- Job: carry a computer and a controller board above a motor driver that stays on the base plate of a robot cart.
- Datum: plate's top, centre of the driver; x across, y to the rear.
- Driver: 150 (x) x 97 x 31 high, with motor plugs at both x ends.
- Computer: 115 x 111 x 37, 0.6 kg, fanless; M4 threads below on 75 x 75.
- Board: 86 x 110, under 0.1 kg; 3.2 mm holes on 76 x 100; 6 mm of air under it.
- M4 threads in the plate at x ±126, y −45 and +20.
- From x ±124 and y +29 onward the plate is open, and a moving clamp swings up there: keep out.
- Everything lifts out together through an opening 280 mm wide; the lid above is at 145 mm.
- Yearly need: 100.

The driver stays put, so the shelf bridges it. It is bent from 2 mm 5052-H32, which also spreads the fanless computer's heat. Inside it is 220 mm wide and 44 mm high: 35 mm at each end of the driver for its plugs, and 13 mm of air above.

Computer and board stand side by side with 7.5 mm between them and take 208.5 mm of the 224 mm top. The depth, 116 mm, covers the computer's 111. The computer is screwed from below before the shelf goes in. The board stands on four pressed-in standoffs. They clinch into the sheet, so their 4.2 mm holes are punched or laser-cut to +0.08/0 with the blank and not reamed.

The feet end at x ±135, so the loaded shelf passes the 280 mm opening with 5 mm to spare on each side. Each foot is cut away beyond x 124 and y 29, clear of the clamp's swing. The feet are bent first. Under 7 N the top sags less than 0.3 mm.

The model, in CadQuery:

```python
"""Electronics bracket. Bridges the motor driver and carries computer and controller board."""

import cadquery as cq

CLAMP = (40, 48, 8)
THIN = 2
SHELF, SHELF_Y = (224, 116, 46), -60
SHELF_RELIEF, SHELF_RELIEF_CORNER = (124, -31), 4  # beyond this x and y its feet are cut away for the axle clamps' swing; this y and SHELF_Y count from the cart's middle, the finished part's y from the driver's
SHELF_SCREWS = [(x, SHELF_Y + y) for x in (-126, 126) for y in (-45, 20)]
COMPUTER_X = -46
COMPUTER_HOLES = (75, 75)
BOARD_X = 62
BOARD_HOLES = (76, 100)


def hat(outside, height, foot, t):
    """The section of a bridge with two feet, its corners still sharp."""
    x = outside / 2
    half = [(x - t, height - t), (x - t, 0), (foot, 0), (foot, t), (x, t), (x, height)]
    return half + [(-x, z) for x, z in half[::-1]]


STANDOFF_HOLE = 4.2

# the sheet, bent to an inside radius of one thickness
part = (
    cq.Workplane("XZ")
    .polyline(hat(SHELF[0], SHELF[2], SHELF_SCREWS[-1][0] + 9, THIN))
    .close()
    .extrude(SHELF[1] / 2, both=True)
    .edges(
        cq.selectors.BoxSelector(
            (-SHELF[0] / 2 - 1, -1, THIN / 2),
            (SHELF[0] / 2 + 1, 1, SHELF[2] - THIN / 2),
        )
    )
    .fillet(THIN)
    .edges("|Y and (<Z or >Z) and (not <X) and (not >X)")
    .fillet(2 * THIN)
)

relief = (
    cq.Workplane("XY")
    .box(*CLAMP[:2], THIN, centered=False)
    .edges("|Z")
    .fillet(SHELF_RELIEF_CORNER)
    .translate((SHELF_RELIEF[0], SHELF_RELIEF[1] - SHELF_Y, 0))
)
part = part.cut(relief).cut(relief.mirror("YZ"))

result = (
    part
    .copyWorkplane(cq.Workplane("XY", origin=(0, 0, THIN)))
    .pushPoints([(x, y - SHELF_Y) for x, y in SHELF_SCREWS])
    .hole(5, THIN)
    .copyWorkplane(cq.Workplane("XY", origin=(COMPUTER_X, 0, SHELF[2])))
    .rarray(*COMPUTER_HOLES, 2, 2)
    .hole(4.5, THIN)
    .copyWorkplane(cq.Workplane("XY", origin=(BOARD_X, 0, SHELF[2])))
    .rarray(*BOARD_HOLES, 2, 2)
    .hole(STANDOFF_HOLE, THIN)
)
```
